This piece fixes a servo motor to its machine and carries the front bearing. Stations run rearward from the machine's mounting face.

- Machine: IEC FF165, spigot 130 j6 x 3.5, four M10 screws with their heads behind, on a 165 circle at the diagonals. The front stays unpainted.
- Shaft seal: 62 outside, 7 wide, pressed in from the front.
- Bearing 6207: 72 outside, from 10.1 to 27.1; it locates the shaft.
- Clamp ring behind the bearing: four M5 threads on an 84 circle, on the level and upright axes.
- Brake: seats at 27 on a ring 97 to 121 across, with four 5.5 holes on a 111 circle at the diagonals.
- Front shield: starts at 22, bore 124, eight M5 threads at (±70.5, ±28) and (±28, ±70.5).

Loads are 1,840 N radial at the bearing and 85 N m of reaction torque. Coolant splashes the front: IP65. Make 2,000 a year.

An unpainted face in coolant rules out iron, so I use A356. At 2,000 a year a gravity die pays, and it casts the front recess too. The outside has 1.5° of draft. Both sides are then turned.

The seal seat, a 59 mm shoulder and the bearing seat follow one another. The bearing seat ends at 27, so the ring stands 0.1 proud and the clamp ring grips it even when the warm aluminium lets go.

The ears are 11 thick, with scallops of 11.5 radius for the M10 heads. The eight M5 screws seat 10.5 below the mounting face, outside the spigot, so the machine covers them.

The clamp ring's screw holes lead inside. Their 10.5 counterbores have flat floors for sealing rings. The brake's threads are blind, with 6.5 mm of metal left in front of them. A 5 mm rear spigot carries an O-ring groove for the shield's bore.

The model, in CadQuery:

```python
"""Flange."""

import math
import cadquery as cq

FLANGE_END = 22
CROWN = 77.5  # axis to the middle of a side
SAG = 2.5  # a side falls by this toward its edges
ARM = 49  # half the width of a side
RECESS_HALF = 28
RECESS_FLOOR = 75.8
DIE_DRAFT = 1.5
LEAD_IN = 0.5
SIDES = (0, 90, 180, 270)
DIAGONALS = (45, 135, 225, 315)
SPIGOT_L = 5
SPIGOT_PLAY = 0.04
GROOVE_W = 2
GROOVE_DEPTH = 1.15
PILOT_D = 130
PILOT_L = 3.5
PILOT_BORE = 119
MOUNT_PCD = 165
MOUNT_HOLE = 11
MOUNT_CHAMFER = 1
CORNER = 69
BULGE_FROM = 40  # the side curves in to the corner from here
EAR = 11
SCALLOP_R = 11.5  # room for the mounting screws' heads
TROUGH = 8
PLATFORM_D, PLATFORM = 100, 3.5
NOSE_D, NOSE = 70, 0.5
FLANGE_SCREW_AT = (70.5, 28)
FLANGE_SCREW_SEAT = 10.5
FLANGE_SCREW_CBORE = 9
RETAINER_PCD = 84
RETAINER_SCREW_SEAT = 8.5
RETAINER_SCREW_CBORE = 10.5
M5_CLEAR = 5.5
BRAKE_THREAD = 12.5
SEAL = (40, 62, 7)
HUB_END = FLANGE_END + SPIGOT_L
FRONT_BEARING = (35, 72, 17)  # 6207, with C3 clearance for a warm rotor
BEARING_NIP = 0.1  # it stands proud of the hub, so that the retainer clamps it
RETAINER_AT = HUB_END + BEARING_NIP
FRONT_BEARING_AT = RETAINER_AT - FRONT_BEARING[2]
FRONT_SHOULDER_D = 59
BRAKE_ROOM_D = 124
BRAKE_PCD = 111


def polar(radius, angle):
    return radius * math.cos(math.radians(angle)), radius * math.sin(math.radians(angle))


def turned(point, angle):
    c, s = polar(1, angle)
    return point[0] * c - point[1] * s, point[0] * s + point[1] * c


def on_circle(diameter, angles):
    return [polar(diameter / 2, a) for a in angles]


def eightfold(point):
    """A pair of places on each of the four sides."""
    return [turned((point[0], way * point[1]), a) for a in SIDES for way in (1, -1)]


def slope(degrees):
    return math.tan(math.radians(degrees))


def lathed(points):
    """The solid that an outline of (radius, z) gives about z."""
    return cq.Workplane("XZ").polyline(points).close().revolve(360, (0, 0, 0), (0, 1, 0))


def spigot_outline(diameter, root):
    """A spigot's outside from its root to its tip, with the O-ring groove and the lead-in."""
    r = (diameter - SPIGOT_PLAY) / 2
    floor, a = diameter / 2 - GROOVE_DEPTH, (SPIGOT_L - GROOVE_W) / 2
    return [(x, root + z) for x, z in [(r, 0), (r, a), (floor, a), (floor, a + GROOVE_W), (r, a + GROOVE_W), (r, SPIGOT_L - LEAD_IN), (r - LEAD_IN, SPIGOT_L)]]


MOUNT_HOLES = on_circle(MOUNT_PCD, DIAGONALS)
RETAINER_SCREWS = on_circle(RETAINER_PCD, SIDES)
BRAKE_SCREWS = on_circle(BRAKE_PCD, DIAGONALS)
FLANGE_SCREWS = eightfold(FLANGE_SCREW_AT)


def channel_outline(z, grow):
    """A corner channel's section at z, larger by grow all round."""
    near, far = ARM - grow, ARM + 40 + grow
    c, r = MOUNT_HOLES[0][0], SCALLOP_R + grow
    h = math.sqrt(r**2 - (c - near) ** 2)
    return (
        cq.Workplane("XY", origin=(0, 0, z))
        .moveTo(near, near)
        .lineTo(c - h, near)
        .threePointArc((c, c - r), (c + h, near))
        .lineTo(far, near)
        .lineTo(far, far)
        .lineTo(near, far)
        .lineTo(near, c + h)
        .threePointArc((c - r, c), (near, c - h))
        .close()
        .val()
    )


def flange_body():
    """The flange's outside. The die parts at the front."""
    fall = slope(DIE_DRAFT)
    bulge = CROWN - SAG * (BULGE_FROM / ARM) ** 2
    side = cq.Edge.makeThreePointArc(cq.Vector(bulge, -BULGE_FROM, 0), cq.Vector(CROWN, 0, 0), cq.Vector(bulge, BULGE_FROM, 0))
    bend = cq.Edge.makeTangentArc(side.endPoint(), side.tangentAt(1), cq.Vector(CORNER, CORNER, 0)).positionAt(0.5)
    pillow = cq.Workplane("XY").moveTo(CORNER, -CORNER)
    for a in SIDES:
        pillow = (
            pillow.threePointArc(turned((bend.x, -bend.y), a), turned((bulge, -BULGE_FROM), a))
            .threePointArc(turned((CROWN, 0), a), turned((bulge, BULGE_FROM), a))
            .threePointArc(turned((bend.x, bend.y), a), turned((CORNER, CORNER), a))
        )
    body = pillow.close().extrude(FLANGE_END, taper=DIE_DRAFT)

    # corner channels behind the ears, scalloped for the mounting screws, and the side recesses
    depth = FLANGE_END - EAR + 1
    grow = depth * fall
    channel = cq.Workplane(obj=cq.Solid.makeLoft([channel_outline(EAR, 0), channel_outline(EAR + depth, grow)], True))
    for a in SIDES:
        body = body.cut(channel.rotate((0, 0, 0), (0, 0, 1), a))
    recess = (
        cq.Workplane("XY", origin=(RECESS_FLOOR - EAR * fall + 5, 0, EAR))
        .rect(10, 2 * RECESS_HALF)
        .workplane(offset=depth)
        .rect(10 + 2 * grow, 2 * (RECESS_HALF + grow))
        .loft(ruled=True)
    )
    return body.cut(recess).cut(recess.rotate((0, 0, 0), (0, 0, 1), 180))


FLANGE_RECESS = [(PILOT_BORE / 2, -PILOT_L), (PILOT_BORE / 2 - 0.7, TROUGH - 1.5), (PILOT_BORE / 2 - 2.2, TROUGH), (PLATFORM_D / 2 + 2, TROUGH), (PLATFORM_D / 2 + 0.5, TROUGH - 1.5),
                 (PLATFORM_D / 2, PLATFORM + 1), (PLATFORM_D / 2 - 1, PLATFORM), (NOSE_D / 2 + 1, PLATFORM), (NOSE_D / 2, PLATFORM - 1), (NOSE_D / 2 - 0.3, NOSE)]


def make_flange():
    seal, bearing, shoulder = SEAL[1] / 2, FRONT_BEARING[1] / 2, FRONT_SHOULDER_D / 2
    pilot = lathed([(0, 0), (PILOT_D / 2, 0), (PILOT_D / 2, LEAD_IN - PILOT_L), (PILOT_D / 2 - LEAD_IN, -PILOT_L), (0, -PILOT_L)])
    spigot = lathed([(0, FLANGE_END), *spigot_outline(BRAKE_ROOM_D, FLANGE_END), (0, HUB_END)])
    # recess, seal seat, shoulder and bearing seat
    bore = lathed([(0, -PILOT_L), *FLANGE_RECESS, (seal + LEAD_IN, NOSE), (seal, NOSE + LEAD_IN), (seal, NOSE + SEAL[2]), (shoulder, NOSE + SEAL[2]), (shoulder, FRONT_BEARING_AT),
                   (bearing, FRONT_BEARING_AT), (bearing, HUB_END - LEAD_IN), (bearing + LEAD_IN, HUB_END), (0, HUB_END)])
    front = cq.Workplane("YX")
    platform = cq.Workplane("YX", origin=(0, 0, PLATFORM))
    rear = cq.Workplane("XY", origin=(0, 0, HUB_END))
    return (
        flange_body()
        .union(pilot)
        .union(spigot)
        .cut(bore)
        .copyWorkplane(front)
        .pushPoints(MOUNT_HOLES)
        .cskHole(MOUNT_HOLE, MOUNT_HOLE + 2 * MOUNT_CHAMFER, 90, EAR + 1)
        .copyWorkplane(front)
        .pushPoints(FLANGE_SCREWS)
        .cboreHole(M5_CLEAR, FLANGE_SCREW_CBORE, FLANGE_SCREW_SEAT, FLANGE_END)
        .copyWorkplane(platform)
        .pushPoints(RETAINER_SCREWS)
        .cboreHole(M5_CLEAR, RETAINER_SCREW_CBORE, RETAINER_SCREW_SEAT - PLATFORM, HUB_END)
        .copyWorkplane(rear)
        .pushPoints(BRAKE_SCREWS)
        .hole(5, BRAKE_THREAD)
    )


result = make_flange()
```
